Design the trough of a pan that collects hot fat under a roasting spit. Two end plates, 648 mm apart inside, will close it.

Distances are ahead of the spit's axis, heights above the bench. The pan stands on a floor at 72 mm, warmed from below to 85 °C. That housing's front wall has its inner face at 369 mm and is straight up to 136 mm. Fat drips from a full-width spout whose tip is at 140 mm, 206 mm high. The pan must catch it, yet come out level after a short pull forward.

A drain socket of 27 mm outside diameter goes through the floor at 216 mm, 260 mm right of the middle. It hangs through a slot in the housing's floor, with room to go 25 mm forward. Its overflow stands at 188 mm. Below that we want 12 litres at least. Loose lids hang on the front rim, at 222 mm.

It is washed daily. 150 a year.

Catching the drip and clearing the spout pull against each other, so the rear wall settles the shape. It stands at 124 mm and ends at 198 mm: 16 mm behind the spout's tip and 8 mm below it. Drawn forward by 22 mm, it passes the tip and the pan lifts out.

The front slopes outward from 308 mm at the floor to 392 mm at the rim. After that pull it still passes the housing's front wall by about 2 mm. The slope also adds room: up to the overflow, (184 + 249) / 2 × 115 × 648 mm is 16 litres.

At the top, a 23 mm flat carries the lids, and a 13 mm lip turned down stiffens it and hides the edge.

One sheet of 1 mm stainless 304 with four straight bends makes it all, so the end plates need the only long welds. The drain hole is cut at 27 mm, to fit the socket.

The part in build123d (millimetres):

```python
"""Meat pan."""

import math
from build123d import *

BASE_BOTTOM = 70
WALL_T = 2
TRAY_T = 1
TRAY_RIM = 222
MEAT_PAN_HALF = 324
MEAT_PAN_FLOOR = BASE_BOTTOM + WALL_T + TRAY_T
MEAT_PAN_REAR = -124
MEAT_PAN_FOOT = -308
MEAT_PAN_BACK_Z = 198
DRAIN = (260, -216)
DRAIN_D = 27
Z = Vector(0, 0, 1)
CUT = Mode.SUBTRACT
DOWN = (Align.CENTER, Align.CENTER, Align.MAX)
POINT = math.tan(math.radians(31))  # a drill's cone, for each mm of radius


def YZ(x=0):
    return Plane.YZ.offset(x)


def outline(*corners):
    """A closed sketch. A third number rounds a corner or, if negative, chamfers it."""
    if sum(a[0] * b[1] - a[1] * b[0] for a, b in zip(corners, corners[1:] + corners[:1])) < 0:
        corners = corners[::-1]
    points, spans = [Vector(c[0], c[1]) for c in corners], []
    for k, (p, corner) in enumerate(zip(points, corners)):
        size = corner[2] if len(corner) > 2 else 0
        back, on = (points[k - 1] - p).normalized(), (points[(k + 1) % len(points)] - p).normalized()
        half = math.radians(back.get_angle(on)) / 2
        reach = size / math.tan(half) if size > 0 else -size
        crown = p + (back + on).normalized() * (size / math.sin(half) - size) if size > 0 else None
        spans.append((p + back * reach, crown, p + on * reach))
    edges = []
    for (a, crown, b), after in zip(spans, spans[1:] + spans[:1]):
        if crown is not None:
            edges.append(Edge.make_three_point_arc(a, crown, b))
        edges += [Edge.make_line(p, q) for p, q in ((a, b if crown is None else a), (b, after[0])) if (p - q).length > 1e-5]
    return Face(Wire(edges))


def bend_radius(t):
    return t if t < 3 else t + 1


def left_of(a, b):
    return Z.cross(Vector(b) - Vector(a)).normalized()


def folded(line, t, r=None):
    """The section of a folded strip: the line is one face of it, and the metal lies to its left."""
    near, far, r = [], [], r or bend_radius(t)
    for k, p in enumerate(line):
        before, after = left_of(*line[max(k - 1, 0):][:2]), left_of(*line[min(k, len(line) - 2):][:2])
        q, turn = Vector(p) + (before + after) * (t / (1 + before.dot(after))), before.cross(after).Z
        near.append((*p, (r + t * (turn > 0)) * (abs(turn) > 1e-6)))
        far.append((q.X, q.Y, (r + t * (turn < 0)) * (abs(turn) > 1e-6)))
    return outline(*near, *far[::-1])


def drill(places, d, depth, pointed=False):
    with Locations(*places):
        Cylinder(d / 2, depth, align=DOWN, mode=CUT)
        if pointed:
            with Locations((0, 0, -depth)):
                Cone(0, d / 2, d / 2 * POINT, align=DOWN, mode=CUT)


MEAT_PAN = [(MEAT_PAN_REAR, MEAT_PAN_BACK_Z), (MEAT_PAN_REAR, MEAT_PAN_FLOOR), (MEAT_PAN_FOOT, MEAT_PAN_FLOOR), (-392, TRAY_RIM), (-415, TRAY_RIM), (-415, TRAY_RIM - 13)]

with BuildPart() as pan:
    extrude(YZ(-MEAT_PAN_HALF) * folded(MEAT_PAN, TRAY_T), 2 * MEAT_PAN_HALF)
    drill([Pos(*DRAIN, MEAT_PAN_FLOOR)], DRAIN_D, TRAY_T)

result = pan.part
```
